- Beam through the body of a cargo drone, with a lift motor at each end. Datum: the beam's middle; x along it, y toward the aircraft's centre, z up.
- Two corner nodes at x = ±328: sockets 25.4 mm (y) by 30.4 mm (z), corner radius 5.5 mm, 52 mm long. One M4 bolt crosses each along y at z = 0.
- Two motor mounts at x = ±800: the same sockets, two vertical M4 bolts each, 20 mm either side of centre.
- Braces grip it at x = ±435; the deck is glued to its -y side.
- Three leads for each motor (4, 4 and 2.4 mm) enter from the +y side at x = ±206, through grommets for 14 mm holes, and leave at the beam's ends.
- Load: 95 N upward and 3.5 N m about z at each motor.
- Outdoors, in rain. Mass matters.
- 200 a year.

The leads must run inside, so the beam is a tube: 25 x 30 mm outside, which leaves 0.2 mm a side in the sockets for glue. The corners have R6.

Bending sets the wall. 95 N x 472 mm from motor to node is 44.8 N m. With a 1 mm wall the section at the lead hole has 781 mm³, which gives 57 MPa against about 240 MPa yield for 6061-T6. The tube weighs 0.43 kg.

It is sawn to 1,652 mm, flush with the outer ends of the mounts, and the ends stay open for the leads. A square sawn edge would cut the leads' insulation, so both ends are chamfered by 0.25 mm, inside and out, before the leads go in. A jig places the holes: 4.5 mm for the bolts at 328, 780 and 820 mm either side of the middle, and 14 mm for the leads at 206 mm. The lead hole goes through the inner wall only and sits at mid-height, where bending stress is lowest.

CAD program (CadQuery, mm):

```python
"""Lower tube."""

import cadquery as cq

CLEAR = {3: 3.4, 4: 4.5, 5: 5.5}  # ISO 273 medium
TUBE_W, TUBE_H, TUBE_R = 25, 30, 6
TUBE_WALL = 1
EDGE_BREAK = 0.25  # on the sawn ends, inside and out, for the leads' insulation
TUBE_AT, MOTOR_AT = 328, 800
SLEEVE_L = 52
MOUNT_BOLT_X = 20
CLIP_AT = [(215, 198), (250, 172)]
CLIP_REACH = 9
LEAD_X = [x - CLIP_REACH for x, _ in CLIP_AT]  # this tube's leads enter at the first; the second is not used here
ENTRY_AT = LEAD_X[0]
GROMMET = (14, 10, 18)
SIDES = (-1, 1)

TUBE_END = MOTOR_AT + SLEEVE_L / 2
MOUNT_BOLTS = [s * MOTOR_AT + t * MOUNT_BOLT_X for s in SIDES for t in SIDES]


def bar(width, height, radius):
    return (
        cq.Workplane("YZ")
        .rect(width, height)
        .extrude(TUBE_END, both=True)
        .edges("|X")
        .fillet(radius)
    )


tube = bar(TUBE_W, TUBE_H, TUBE_R).cut(
    bar(TUBE_W - 2 * TUBE_WALL, TUBE_H - 2 * TUBE_WALL, TUBE_R - TUBE_WALL)
)
tube = tube.faces("<X or >X").edges().chamfer(EDGE_BREAK)

mount_holes = (
    cq.Workplane("XY")
    .pushPoints([(x, 0) for x in MOUNT_BOLTS])
    .circle(CLEAR[4] / 2)
    .extrude(TUBE_H, both=True)
)
cross_holes = (
    cq.Workplane("XZ")
    .pushPoints([(side * TUBE_AT, 0) for side in SIDES])
    .circle(CLEAR[4] / 2)
    .extrude(TUBE_W, both=True)
)
# lead entry
lead_holes = (
    cq.Workplane("XZ", origin=(0, TUBE_W / 2, 0))
    .pushPoints([(side * ENTRY_AT, 0) for side in SIDES])
    .circle(GROMMET[0] / 2)
    .extrude(TUBE_W / 2)
)

result = tube.cut(mount_holes).cut(cross_holes).cut(lead_holes)
```
